A robot car's wheel centre joins a rubber tyre to a gearmotor shaft. There are 8,000 a year, for indoor use. Distances along the axle are from the tyre's middle plane, outward positive.

- Shaft: plastic, 5.4 mm diameter, 3.7 mm over two flats, ending at -8.5 mm. The flats run back beyond the wheel.
- The wheel goes on and comes off by hand, without glue or screw, and must not rattle.
- Car body at -16 mm; screw heads stand out to -13.6 mm at radii of 19 to 25 mm.
- Tyre: two beads of 45.4 mm free bore, each lying from 8.7 to 11 mm either side of the middle. They need about 3.5% stretch and a shoulder outside them. The tyre's mouth is 48.8 mm.
- Load up to 35 N; torque up to 0.078 N m.

Moulding pays at 8,000 a year, and ABS is stiff enough for 35 N. The bead seats are 47 mm across, which stretches the tyre by 3.5%, and 49 mm lips hold it in. The well between the lips is an undercut, so two slides form it. The cavity makes the face and the core the hollow back.

The socket is 6.7 mm deep and stops on the shaft's end, which keeps the rim clear of the screw heads. Two flats take the torque. A plain press fit would depend on the mould's scatter, so the socket is 0.05 mm free at its floor and six slim ribs, 0.2 mm tight across the shaft, crush to fit. Each starts with a 2 mm ramp.

Five spokes join hub and barrel, each backed by a 1.3 mm rib. Pockets beside the ribs and a blind core hole in the hub thin the sections, so they cool more evenly with less sinking. The hub is still about 3 mm thick round its core hole, against 1.6 mm in the barrel, and cools last.

CAD program (FreeCAD, mm):

```python
"""Rim."""

import FreeCAD as App
import Part
from FreeCAD import Vector
from math import cos, radians, sin, sqrt, tan

WIDTH = 190
TYRE_W = 26
LEAD_IN = 0.4
WHEEL_Y = (WIDTH - TYRE_W) / 2
BOX_W = 132
SHEET = 1.5
CASE_T = 18.6
SHAFT_D = 5.4
SHAFT_AF = 3.7
SHAFT_SPAN = 36.6
MOTOR_Y = BOX_W / 2 - SHEET - CASE_T / 2
RIM_D, RIM_W, LIP_R, LIP_T = 49, 24.8, 22.3, 1.3
LEDGE_Z, BARREL_R, RIM_WALL, DRAFT, STEP_DRAFT = 10.3, 20, 1.6, 1, 0.1
SEAT_R, SEAT_Z = 23.5, 8.7  # the tyre's bead seats
SPOKES, SPOKE_W, SPOKE_TAPER, WINDOW_R, WINDOW_DRAFT = 5, 7, 7, 5.5, 8
SPOKE_BACK, SPOKE_TOP, SPOKE_DROP, SPOKE_END = 8.6, 11.7, 0.3, 21.2
DISH_R, DISH_Z, DISH_SLOPE, DOME_R, DOME_TOP, BLEND = 8, 9, 0.8, 4.3, 10.4, 0.5
STUD_R, STUD_DS, STUD_H = 5.9, (1.5, 1.1), 0.9
HUB_END, RIM_HUB_D, HUB_CORE_DS = -15.2, 8.6, (3.2, 2.8)  # raised hub at the back
RIB_T, RIB_Z = 1.3, (4, 6.8)  # a rib behind each spoke: its edge at the hub and at the barrel
POCKET_RS, POCKET_DEPTH = (10, 19.5), 1.3  # the spokes are cored out on both sides of their ribs
SOCKET_PLAY, SOCKET_DRAFT = 0.05, 0.5  # the socket, this much free at its floor, fits the TT shaft: 5.4, with 3.7 flats for the torque
CRUSH, CRUSH_D, CRUSH_PITCH, CRUSH_RAMP = 0.2, 0.5, 2, 2  # six slim crush ribs, this much tight across the shaft, take up the mould's scatter: on and off by hand
SOCKET_FLOOR = MOTOR_Y + SHAFT_SPAN / 2 - WHEEL_Y
ORIGIN, UP = Vector(0, 0, 0), Vector(0, 0, 1)


def polar(r, angle):
    return r * cos(angle), r * sin(angle)


def around(shape, start=0):
    """One copy of the shape per spoke, turned about the axle."""
    return [shape.rotated(ORIGIN, UP, start + i * 360 / SPOKES) for i in range(SPOKES)]


def rounded(points, radii):
    """A closed wire through the points, each corner rounded by its radius."""
    corners = []
    for i, (p, r) in enumerate(zip(points, radii)):
        if r == 0:
            corners.append([p])
            continue
        a = (points[i - 1] - p).normalize()
        b = (points[(i + 1) % len(points)] - p).normalize()
        half = a.getAngle(b) / 2
        middle = (a + b).normalize()
        corners.append([p + a * (r / tan(half)), p + middle * (r / sin(half) - r), p + b * (r / tan(half))])
    edges = []
    for i, corner in enumerate(corners):
        edges.append(Part.LineSegment(corners[i - 1][-1], corner[0]).toShape())
        if len(corner) == 3:
            edges.append(Part.Arc(*corner).toShape())
    return Part.Wire(edges)


def two_flats(d, across, z):
    """A round with two flats, for the shaft's socket."""
    r, y = d / 2, across / 2
    x = sqrt(r ** 2 - y ** 2)
    return Part.Wire([
        Part.LineSegment(Vector(-x, -y, z), Vector(x, -y, z)).toShape(),
        Part.Arc(Vector(x, -y, z), Vector(r, 0, z), Vector(x, y, z)).toShape(),
        Part.LineSegment(Vector(x, y, z), Vector(-x, y, z)).toShape(),
        Part.Arc(Vector(-x, y, z), Vector(-r, 0, z), Vector(-x, -y, z)).toShape(),
    ])


def window(z, grow=0):
    """The outline of a window between two spokes, grown on its sides and its tip."""
    half_window = radians(180 / SPOKES + SPOKE_TAPER)
    apex = (SPOKE_W / 2 + BARREL_R * tan(radians(SPOKE_TAPER))) * cos(radians(SPOKE_TAPER)) / sin(half_window)
    apex -= grow / sin(half_window)
    reach, spread = polar(BARREL_R, half_window)
    points = [Vector(apex, 0, z), Vector(apex + reach, -spread, z), Vector(apex + reach, spread, z)]
    return rounded(points, [WINDOW_R + grow, 0, 0])


def rim_face():
    """The spoke disc with its sunk centre and five windows, and the hub behind it."""
    cup = DISH_Z - RIM_WALL
    section = [
        (0, HUB_END), (RIM_HUB_D / 2, HUB_END), (RIM_HUB_D / 2 + (cup - HUB_END) * tan(radians(DRAFT)), cup),
        (DISH_R + RIM_WALL - DISH_SLOPE, cup), (DISH_R + RIM_WALL, SPOKE_BACK), (SPOKE_END, SPOKE_BACK),
        (SPOKE_END, LEDGE_Z - SPOKE_DROP), (BARREL_R + BLEND, SPOKE_TOP - SPOKE_DROP), (DISH_R, SPOKE_TOP),
        (DISH_R - DISH_SLOPE, DISH_Z), (DOME_R + STEP_DRAFT, DISH_Z), (DOME_R, DOME_TOP), (0, DOME_TOP)]
    radii = [BLEND if 0 < x < SPOKE_END and z > HUB_END else 0 for x, z in section]
    face = Part.Face(rounded([Vector(x, 0, z) for x, z in section], radii)).revolve(ORIGIN, UP, 360)

    height = RIM_W / 2 - SPOKE_BACK
    opening = Part.makeLoft(
        [window(SPOKE_BACK), window(RIM_W / 2, height * tan(radians(WINDOW_DRAFT)))], True, True)
    face = face.cut(around(opening, 180 / SPOKES))
    crest = max((f for f in face.Faces if isinstance(f.Surface, Part.Cone)), key=lambda f: f.CenterOfMass.z)
    face = face.makeFillet(BLEND, [e for e in crest.Edges if not isinstance(e.Curve, (Part.Circle, Part.Line))])

    back = Vector(0, 0, SPOKE_BACK)
    skirt = Part.Face(window(SPOKE_BACK, RIM_WALL)).extrude(UP * POCKET_DEPTH)
    rib_w = RIB_T + 2 * STEP_DRAFT
    rib_seat = Part.makeBox(BARREL_R, rib_w, POCKET_DEPTH, Vector(0, -rib_w / 2, SPOKE_BACK))
    pockets = Part.makeCylinder(POCKET_RS[1], POCKET_DEPTH, back)
    pockets = pockets.cut(Part.makeCylinder(POCKET_RS[0], POCKET_DEPTH, back))
    pockets = pockets.cut(around(skirt, 180 / SPOKES)).cut(around(rib_seat))
    face = face.cut(pockets)

    stud = Part.makeCone(STUD_DS[0] / 2, STUD_DS[1] / 2, STUD_H, Vector(STUD_R, 0, DISH_Z))
    return face.fuse(around(stud))


def rim_rib():
    well, cup = BARREL_R + RIM_WALL, DISH_Z - RIM_WALL / 2
    middle, length = (RIM_HUB_D / 2 + BARREL_R) / 2, well - RIM_HUB_D / 2
    sections = []
    for z in (SPOKE_BACK, RIB_Z[0]):
        inset = (SPOKE_BACK - z) * tan(radians(DRAFT))
        x, y = length / 2 - inset, RIB_T / 2 - inset
        sections.append(Part.makePolygon([
            Vector(middle - x, -y, z), Vector(middle + x, -y, z), Vector(middle + x, y, z),
            Vector(middle - x, y, z), Vector(middle - x, -y, z)]))
    rib = Part.makeLoft(sections, True, True)
    side = [(0, RIB_Z[0]), (well, RIB_Z[1]), (well, SPOKE_BACK), (DISH_R, SPOKE_BACK), (DISH_R, cup), (0, cup)]
    outline = Part.makePolygon([Vector(x, -RIB_T, z) for x, z in side + side[:1]])
    return rib.common(Part.Face(outline).extrude(Vector(0, 2 * RIB_T, 0)))


def socket_rib():
    """A crush rib, from the tip of its ramp to the socket's floor."""
    ramp = Part.makeCone(CRUSH_D / 2 - CRUSH, CRUSH_D / 2, CRUSH_RAMP)
    length = SOCKET_FLOOR - HUB_END - LEAD_IN - CRUSH_RAMP
    return ramp.fuse(Part.makeCylinder(CRUSH_D / 2, length, Vector(0, 0, CRUSH_RAMP)))


edge, well, flare = RIM_W / 2, BARREL_R + RIM_WALL, (SPOKE_BACK + LEDGE_Z) * tan(radians(DRAFT))
face, rib, crush_rib = rim_face(), rim_rib(), socket_rib()

# Barrel: stepped lips, bead seats and the well between them
lip = [(LIP_R - STEP_DRAFT, LEDGE_Z), (LIP_R, edge), (RIM_D / 2 - LEAD_IN, edge), (RIM_D / 2, edge - LEAD_IN),
       (RIM_D / 2, edge - LIP_T), (SEAT_R, edge - LIP_T - STEP_DRAFT), (SEAT_R, SEAT_Z + STEP_DRAFT)]
barrel = [(BARREL_R, SPOKE_BACK), (BARREL_R + STEP_DRAFT, LEDGE_Z), *lip, (well, SEAT_Z), (well + flare, -SEAT_Z),
          *[(r, -z) for r, z in lip[::-1]], (BARREL_R + flare, -LEDGE_Z)]
radii = [BLEND if r < SEAT_R and abs(z) > SPOKE_BACK else 0 for r, z in barrel]
rim = Part.Face(rounded([Vector(r, 0, z) for r, z in barrel], radii)).revolve(ORIGIN, UP, 360)
rim = rim.fuse([face] + around(rib)).removeSplitter()

# Socket for the shaft, which stops on its floor, and the core behind it
socket_d, socket_af = SHAFT_D + SOCKET_PLAY, SHAFT_AF + SOCKET_PLAY
spread = 2 * (SOCKET_FLOOR - HUB_END) * tan(radians(SOCKET_DRAFT))
socket = Part.makeLoft(
    [two_flats(socket_d, socket_af, SOCKET_FLOOR), two_flats(socket_d + spread, socket_af + spread, HUB_END)],
    True, True)
rim = rim.cut(socket)
hub_end = min(rim.Faces, key=lambda f: f.CenterOfMass.z)
rim = rim.makeChamfer(LEAD_IN, hub_end.Edges)

crush_x, crush_y = (SHAFT_D - CRUSH + CRUSH_D) / 2, (SHAFT_AF - CRUSH + CRUSH_D) / 2
places = [(x, y) for x in (-CRUSH_PITCH / 2, CRUSH_PITCH / 2) for y in (-crush_y, crush_y)]
places += [(-crush_x, 0), (crush_x, 0)]
rim = rim.fuse([crush_rib.translated(Vector(x, y, HUB_END + LEAD_IN)) for x, y in places]).removeSplitter()
rim = rim.cut(Part.makeCone(
    HUB_CORE_DS[0] / 2, HUB_CORE_DS[1] / 2, SPOKE_BACK - SOCKET_FLOOR, Vector(0, 0, SOCKET_FLOOR)))

result = rim
Part.show(result)
```
